Two rotary nuts sit one above the other on a robot's 16 mm quill. You design the pulley for the upper one, the ball screw nut, which lifts the quill.

Take that nut's lower end face as zero, up positive. The nut is 32.5 mm across, with four M3 threads, 8 mm deep, on 25.5 mm. A fixed roof begins at +4 mm. The lower nut, also 32.5 mm across, ends at -3 mm and turns at its own speed. Its fixed bearing ring, 42 mm across, reaches up to -14 mm. A fixed skirt, open toward the driver, surrounds everything at a radius of 27 mm.

The belt is 3GT and 9 mm wide, with its middle at -7.5 mm, so it runs round the lower nut's top. The driver has 30 teeth and flanges; at 5,500 rpm it must turn the nut at 3,750. Peak torque is 1.2 N m. We can't cut teeth. Plan for 1,000 a year.

The belt runs lower than the nut it drives, so the pulley has to be a bell that hangs down over the other nut. The speeds give 30 x 5,500/3,750 = 44 teeth, 41.3 mm across the tips.

The bell's bore is 34 mm, which leaves 0.75 mm round the lower nut. Under the tooth roots 2.5 mm of wall remain. That is thin but enough, because 1.2 N m is a belt pull of only 57 N. The toothed face is 11 mm wide and ends 1 mm above the bearing ring.

A 2.5 mm web closes the bell and lies against the nut, 0.5 mm above the lower one. Four M3 countersunk screws go in from inside the bell, with their heads flush, since anything proud would strike the lower nut. Above the web a seat of 32.5 mm, 3 mm deep, centres the pulley and stays 1 mm under the roof.

It is sawn from bought aluminium toothed bar, turned from both ends and drilled.

The part in CadQuery (millimetres):

```python
"""Screw pulley. Its z = 0 is the bell's open lower end, 13 mm below the nut's lower end face.

PAD_TOP, SPLINE_NUT_LOW and the heights worked out from them are above the robot's table.
"""

import math
import cadquery as cq

CLEAR = {3: 3.4, 4: 4.5, 5: 5.5, 6: 6.6, 8: 9.0}
SUNK_HEAD = {3: 6.72, 5: 11.2}  # ISO 10642
LEAD = 0.5  # lead-in chamfer
BRAKE_PILOT = 3
BRAKE_HUB = 11.5
PAD_TOP = 231
NUT_SEAT = 32.5
SPLINE_NUT_L = 40
SCREW_NUT_CIRCLE = 25.5
WEB, WEB_BORE, NUT_GAP = 2.5, 17, 0.5
SPLINE_NUT_LOW = 211
SCREW_NUT_LOW = SPLINE_NUT_LOW + SPLINE_NUT_L + NUT_GAP + WEB
BELT_PITCH = 3
PITCH_LINE = 0.38
TOOTH_DEPTH, TOOTH_TIP, TOOTH_FLANK, TOOTH_OFFSET, TOOTH_ROOT = 1.14, 0.85, 1.52, 0.61, 0.25  # the 3GT form: height, and the arcs of tip, flank and root
LIFT_TEETH = (30, 44)
PULLEY_FLANGE = 1
LIFT_WHEEL_FACE = 10
NUT_PULLEY_FACE, BELL_BORE, BELL_HUB, BELL_SEAT = 11, 34, 38, 3
MOTOR_POST_L = 30
MOTOR_PLATE_LOW = PAD_TOP + MOTOR_POST_L
LIFT_PULLEY_TOP = MOTOR_PLATE_LOW + BRAKE_PILOT - BRAKE_HUB
LIFT_BELT_MIDDLE = LIFT_PULLEY_TOP - PULLEY_FLANGE - LIFT_WHEEL_FACE / 2
BELL_LOW = LIFT_BELT_MIDDLE - NUT_PULLEY_FACE / 2


def pitch_radius(teeth):
    return teeth * BELT_PITCH / math.tau


def tip_radius(teeth):
    return pitch_radius(teeth) - PITCH_LINE


def pulley_outline(teeth):
    """The section of 3GT pulley stock, with a groove on +x. Its points are given across the groove and by their depth under the rim."""
    tip = tip_radius(teeth)
    flank_centre = cq.Vector(-TOOTH_OFFSET, 0)
    tip_centre = cq.Vector(0, TOOTH_DEPTH - TOOTH_TIP)
    root_centre = flank_centre + cq.Vector(math.sqrt((TOOTH_FLANK + TOOTH_ROOT) ** 2 - TOOTH_ROOT ** 2), TOOTH_ROOT)
    low = (tip_centre - flank_centre).normalized()
    high = (root_centre - flank_centre).normalized()
    side = [
        tip_centre + low * TOOTH_TIP,
        flank_centre + (low + high).normalized() * TOOTH_FLANK,
        flank_centre + high * TOOTH_FLANK,
        root_centre - (high + cq.Vector(0, 1)).normalized() * TOOTH_ROOT,
        cq.Vector(root_centre.x, 0),
    ]
    pitch = [
        *[cq.Vector(-p.x, p.y) for p in side[::-1]],
        cq.Vector(0, TOOTH_DEPTH),
        *side,
        cq.Vector(math.pi * tip / teeth, 0),
    ]
    points = []
    for k in range(teeth):
        for p in pitch:
            r = tip - p.y
            angle = p.x / r + math.tau * k / teeth
            points.append(cq.Vector(r * math.cos(angle), r * math.sin(angle)))
    points.append(points[0])
    return cq.Wire.assembleEdges(
        [cq.Edge.makeThreePointArc(*points[k:k + 3]) for k in range(0, len(points) - 1, 2)]
    )


BELL_WEB = SCREW_NUT_LOW - BELL_LOW


def toothed_rim(teeth, low, face=NUT_PULLEY_FACE):
    """The part of a pulley's half section that clears the stock's teeth and chamfers their ends."""
    tip, high = tip_radius(teeth), low + face
    return [(tip - LEAD, low), (tip + LEAD, low + 2 * LEAD), (tip + LEAD, high - 2 * LEAD), (tip - LEAD, high)]


def screw_pulley_section():
    """A bell, which reaches down round the top of the spline nut."""
    bore, seat, hub, bell, top = WEB_BORE / 2, NUT_SEAT / 2, BELL_HUB / 2, BELL_BORE / 2, BELL_WEB + BELL_SEAT
    return [(bell, 0), *toothed_rim(LIFT_TEETH[1], 0), (hub, NUT_PULLEY_FACE), (hub, top), (seat + LEAD, top), (seat, top - LEAD),
            (seat, BELL_WEB), (bore, BELL_WEB), (bore, BELL_WEB - WEB), (bell, BELL_WEB - WEB)]


stock = (
    cq.Workplane("XY")
    .add(pulley_outline(LIFT_TEETH[1]))
    .toPending()
    .extrude(BELL_WEB + BELL_SEAT)
)
turned = (
    cq.Workplane("XZ")
    .polyline(screw_pulley_section())
    .close()
    .revolve(360, (0, 0, 0), (0, 1, 0))
)

# screw holes, countersunk from inside the bell
result = (
    stock.intersect(turned)
    .copyWorkplane(cq.Workplane("YX", origin=(0, 0, BELL_WEB - WEB)))
    .polarArray(SCREW_NUT_CIRCLE / 2, 45, 360, 4)
    .cskHole(CLEAR[3], SUNK_HEAD[3], 90)
)
```
